A delivery robot's touch display sits proud of its head and needs a housing; 100 a year. The datum is the centre of the display's glass, 254 × 162 × 2 mm, which leans back 40 degrees and should lie flush. The head behind is a formed shell: its slope, parallel to the glass but bowed to a 966 mm radius, lies 14 mm behind it in the middle, and its flat top is 54 mm above the datum. On the housing's top, centred 163 mm behind the datum, sits a camera collar 96 mm across. It is held by three M3 screws on a 64 mm circle; two screw heads 5.7 mm across project below it, 32 mm apart, and a USB-A plug passes through the 20 mm hole in its middle. Four M4 screws come up through the head's top to hold the housing, 140 mm to either side of the datum and 113 and 203 mm behind it. People will press and wipe the glass.

Flat glass can't lie on a bowed head, so the housing has a flat face and a rim that follows the head's slope and top. Vacuum forming in ABS with a hollow tool suits 100 a year and gives a crisp outside; the wall is 2.7 mm and the sides have 1 degree of draft. Lying on its face, the piece is routed free along the head's shape.

The opening is 256 × 164 mm, 1 mm clear of the glass all round. In outline the hood widens from 292 mm at its curved chin to 334 mm at the top edge of its face, and to 344 mm at the rear of its rim.

Its top is level and 22 mm above the head's, which gives the collar a flat seat and leaves room below for screws and plug. It has three 3.4 mm holes for the collar, two of 6.5 mm for the projecting heads and one of 20 mm for the plug. Behind the collar the top falls away at 35 degrees to meet the head.

The formed piece has no fixings of its own. A frame bonded behind the opening backs the glass and carries the display, and four bosses bonded under the top take the screws from the head. A push on the glass goes through frame and walls to the head.

The part in build123d (millimetres):

```python
"""Screen hood. Its origin is the middle of the glass's face: x runs across, y up the slope and z out of the glass.
Sizes such as GLASS_Y, DOME_Y, HEAD_TOP and HOOD_TOP are places on the robot, from its middle and from the floor."""

import functools
import math
from build123d import *

DRAFT = 1.5  # of the head's upright walls; the hood has its own below
CAB_HW = 215
CAB_HD = 235
CAB_BOW = 740
HEAD_Z, HEAD_CREASE, HEAD_TOP, TILT = 986, 1030, 1178, 40
SHOULDER_R, CREASE_R, HEAD_EDGE = 34, 20, 14
GLASS_Y = -173
GLASS_Z = 1124
GLASS = (254, 162)
HOOD_TOP, HOOD_HW, HOOD_RAMP_Y, HOOD_RAMP, HOOD_WALL, HOOD_DRAFT = 1200, 167, 60, 35, 2.7, 1
CHIN_HW, CHIN_V, CHIN_LOW, CHIN_R = 146, -88, -110, 16
DOME_Y = -10
COLLAR_PCD, EYE_PITCH, PLUG_HOLE = 64, 32, 20  # the hole passes a USB-A plug
WINDOW_Z = 1014
CLEAR = {3: 3.4, 4: 4.5, 5: 5.5, 6: 6.6, 8: 9}
RIGHT = (1, 0, 0)


def sin(angle):
    return math.sin(math.radians(angle))


def cos(angle):
    return math.cos(math.radians(angle))


def tan(angle):
    return math.tan(math.radians(angle))


def circle_of(count, diameter, start=0):
    return [(diameter / 2 * cos(start + 360 * k / count), diameter / 2 * sin(start + 360 * k / count)) for k in range(count)]


SCREEN = Plane((0, GLASS_Y, GLASS_Z), RIGHT, (0, -cos(TILT), sin(TILT))).location
IN_SCREEN = SCREEN.inverse()
HOOD_V = (HOOD_TOP - GLASS_Z) / cos(TILT)
HOOD_LEAN = math.degrees(math.atan2(HOOD_HW - CHIN_HW, HOOD_V - CHIN_V))


def holes(diameter, points):
    """A sketch of round holes."""
    with BuildSketch() as sketch:
        with Locations(*points):
            Circle(diameter / 2)
    return sketch.sketch


@functools.cache
def head_body(inset=0, below=0):
    """Round shoulders between a bowed front, a bowed slope and a bowed back."""
    high, crease = HEAD_TOP - HEAD_Z - inset, HEAD_CREASE - HEAD_Z
    bows = ((-CAB_HD, 0, -DRAFT, CAB_BOW), (CAB_HD, 0, DRAFT, CAB_BOW), (crease * tan(DRAFT) - CAB_HD, crease, -TILT, CAB_BOW / cos(TILT)))
    with BuildPart() as body:
        with BuildSketch(Plane.XZ) as section:
            with Locations((0, -below)):
                Trapezoid(2 * (CAB_HW - inset + below * tan(DRAFT)), high + below, 90 - DRAFT, align=(Align.CENTER, Align.MIN))
            fillet(section.vertices().group_by(Axis.Y)[-1], SHOULDER_R - inset)
        extrude(amount=CAB_HD + 10, both=True)
        for y, z, lean, bow in bows:
            with Locations(Location((0, y, z), (lean, 0, 0)) * Pos(0, -math.copysign(bow, y), 0)):
                Cylinder(bow - inset, 8 * high, mode=Mode.INTERSECT)
        fillet([e for e in body.edges() if abs(e.center().X) < 1 and e.center().Y < 0 and abs(e.center().Z - crease) < 15], CREASE_R - inset)
        ends = [face for face in body.faces() if abs(face.normal_at().Y) > 0.5]
        around = [e for face in body.faces() if face not in ends and face.center().Z > 0 for e in face.edges()]
        fillet([e for face in ends for e in face.edges() if e in around], HEAD_EDGE - inset)
    return body.part


def head_in_screen():
    return IN_SCREEN * Pos(0, 0, HEAD_Z) * head_body()


def hood_outline(inset=0):
    """The screen hood seen square on: a curved chin and sides that open upward."""
    chin = (CHIN_HW**2 + (CHIN_V - CHIN_LOW) ** 2) / (2 * (CHIN_V - CHIN_LOW))
    low, top = 2 * CHIN_LOW, 3 * HOOD_V
    half = [(CHIN_HW + (v - CHIN_V) * tan(HOOD_LEAN) - inset / cos(HOOD_LEAN), v) for v in (low, top)]
    with BuildSketch() as outline:
        Polygon(*half, *[(-u, v) for u, v in half[::-1]], align=None)
        with Locations((0, CHIN_LOW + chin)):
            Circle(chin - inset, mode=Mode.INTERSECT)
        Rectangle(2 * (HOOD_HW + 2 - inset), 3 * top, mode=Mode.INTERSECT)
        corners = outline.vertices().group_by(Axis.Y)
        fillet(corners[1], 150 - inset)
        fillet(outline.vertices().group_by(Axis.Y)[0], CHIN_R - inset)
    return outline.sketch


@functools.cache
def hood_body(inset=0):
    with BuildPart() as body:
        with BuildSketch(Plane.XY.offset(-inset)):
            add(hood_outline(inset))
        extrude(amount=-220, taper=-HOOD_DRAFT)
        split(bisect_by=Plane(IN_SCREEN * Pos(0, 0, HOOD_TOP - inset)), keep=Keep.BOTTOM)
        split(bisect_by=Plane(IN_SCREEN * Location((0, HOOD_RAMP_Y, HOOD_TOP), (-HOOD_RAMP, 0, 0))).offset(-inset), keep=Keep.BOTTOM)
        fillet(body.edges().filter_by(Axis.X).sort_by(Axis.Z)[-2], 30 - inset)
        fillet(body.edges().filter_by(Axis.X).sort_by(Axis.Z)[-1], 7 - inset)
        walls = [face for face in body.faces() if abs(face.normal_at().Z) < 0.03]
        rim = [e for face in walls for e in face.edges()]
        crown = [face for face in body.faces() if face.normal_at().Z > 0.03]
        fillet([e for face in crown for e in face.edges() if e in rim], 3.5 - inset)
    return body.part


HOOD_HOLES = [(PLUG_HOLE, [(0, 0)]), (6.5, circle_of(2, EYE_PITCH)), (CLEAR[3], circle_of(3, COLLAR_PCD, 90))]


def glass_opening(play=1):
    with BuildSketch() as opening:
        RectangleRounded(GLASS[0] + 2 * play, GLASS[1] + 2 * play, 2.5 + play)
    return opening.sketch


with BuildPart() as hood:
    add(hood_body())
    add(hood_body(HOOD_WALL), mode=Mode.SUBTRACT)
    split(bisect_by=Plane(IN_SCREEN * Pos(0, 0, WINDOW_Z)))
    add(head_in_screen(), mode=Mode.SUBTRACT)
    extrude(glass_opening(), amount=-HOOD_WALL, mode=Mode.SUBTRACT)
    with BuildSketch(Plane(IN_SCREEN * Pos(0, DOME_Y, HOOD_TOP))):
        for diameter, points in HOOD_HOLES:
            add(holes(diameter, points))
    extrude(amount=-2 * HOOD_WALL, mode=Mode.SUBTRACT)

result = hood.part
```
